The tail lamp of a toy quadcopter needs a lower housing that fixes it to the body and lets light out sideways.

Datum: lamp centre on the seat, +y to the rear, mm.

- Seat: a flat 13 wide that ends at y -2; the rest of the lamp overhangs.
- Body holes: pilots at (±4.2, -12) for 1.4 x 8 screws and (0, -6.5) for a 1.4 x 5; a 1.8 hole at (0, -12.5); a 3.2 x 5.2 slot at (-4.4, -5.9) for the lead's plug.
- Light board: 21 across, 0.8 thick, held by the screw at (0, -6.5).
- Cap: 38 across, with a skirt 36.0 across and 2 deep. Its boss, with a 1.1 pilot, is at (0, 13.5) and ends 2.2 below the joint; its screw comes from below.
- Blades pass 26 from the centre.
- The craft, 178 g, may fall 1 m upside down on the lamp.
- 100,000 a year.

Light and knocks together point to a clarified polypropylene: clear enough for a lamp, and tougher than polystyrene or acrylic. The bowl is moulded in one piece, 38 mm across and 7.8 mm high, with a 3 mm radius round its base.

The overhang loads the fixing. A force on the rear rim acts 21 mm behind the seat's edge, and the two long screws only 10 mm ahead of it, so together they hold about twice that force. The floor is therefore 1.2 mm thick, against 0.9 mm at the rim. A peg locates the bowl, and the light board's own screw passes through the floor as a third fixing.

The slot repeats the one in the body, so the plug drops straight through.

The cap's screw sits in a well that rises 5.6 mm from the base to meet the cap's boss. It lies behind the seat, where a screwdriver reaches it from below and no screw shows on top.

The part in FreeCAD (millimetres):

```python
"""Lamp bowl."""

import math
import FreeCAD as App
import Part
from FreeCAD import Vector

WALL = 0.8
DRAFT = 0.6
WELL_D = 3.1
WELL_OUTSIDE = WELL_D + 2 * WALL
PEG_D, PEG_HOLE = 1.6, 1.8
LAMP_D = 38
LAMP_BOWL_H = 7.8
LAMP_EDGE_R = 3
LAMP_SCREW_Y, LAMP_PEG_Y, LAMP_BOLTS = -6.5, -12.5, [(x, -12) for x in (-4.2, 4.2)]  # from the lamp's middle
LAMP_SLOT_AT, LAMP_SLOT = (-4.4, -5.9), (3.2, 5.2)  # passes the lamp's plug
LAMP_FLOOR = 1.2
CAP_SCREW_Y = 13.5
CAP_SCREW_Z = 5.6


def tan(degrees):
    return math.tan(math.radians(degrees))


def post(x, y, d, free, root, draft=DRAFT):
    """An upright boss or core pin: d across at its free end, thicker toward its root."""
    h = abs(root - free)
    return Part.makeCone(d / 2, d / 2 + h * tan(draft), h, Vector(x, y, free), Vector(0, 0, root - free))


def fillet_rim(shape, z, r):
    """Round the edges that lie at height z."""
    return shape.makeFillet(r, [e for e in shape.Edges if abs(e.CenterOfMass.z - z) < 1e-3])


def lamp_slot(low, high):
    (x, y), (w, l) = LAMP_SLOT_AT, LAMP_SLOT
    box = Part.makeBox(w, l, high - low, Vector(x - w / 2, y - l / 2, low))
    middle = (low + high) / 2
    return fillet_rim(box, middle, 0.5)  # only the upright edges have their middle there


bowl = post(0, 0, LAMP_D - 2 * LAMP_BOWL_H * tan(1), 0, LAMP_BOWL_H, 1)
bowl = fillet_rim(bowl, 0, LAMP_EDGE_R)
room = post(0, 0, LAMP_D - 2 * WALL - 0.2 - 2 * (LAMP_BOWL_H - LAMP_FLOOR) * tan(DRAFT), LAMP_FLOOR, LAMP_BOWL_H)
room = fillet_rim(room, LAMP_FLOOR, LAMP_EDGE_R - WALL)
bowl = bowl.cut(room)
bowl = bowl.fuse(post(0, CAP_SCREW_Y, WELL_OUTSIDE, CAP_SCREW_Z, LAMP_FLOOR)).removeSplitter()
bowl = bowl.cut(post(0, CAP_SCREW_Y, WELL_D, CAP_SCREW_Z - WALL, 0))
bowl = bowl.fuse(post(0, LAMP_PEG_Y, PEG_D, -1.2, 0, 1)).removeSplitter()
bowl = bowl.cut(lamp_slot(0, LAMP_FLOOR))
for x, y in (*LAMP_BOLTS, (0, LAMP_SCREW_Y), (0, CAP_SCREW_Y)):
    bowl = bowl.cut(Part.makeCylinder(PEG_HOLE / 2, LAMP_BOWL_H + 4, Vector(x, y, -2)))

result = bowl
Part.show(result)
```
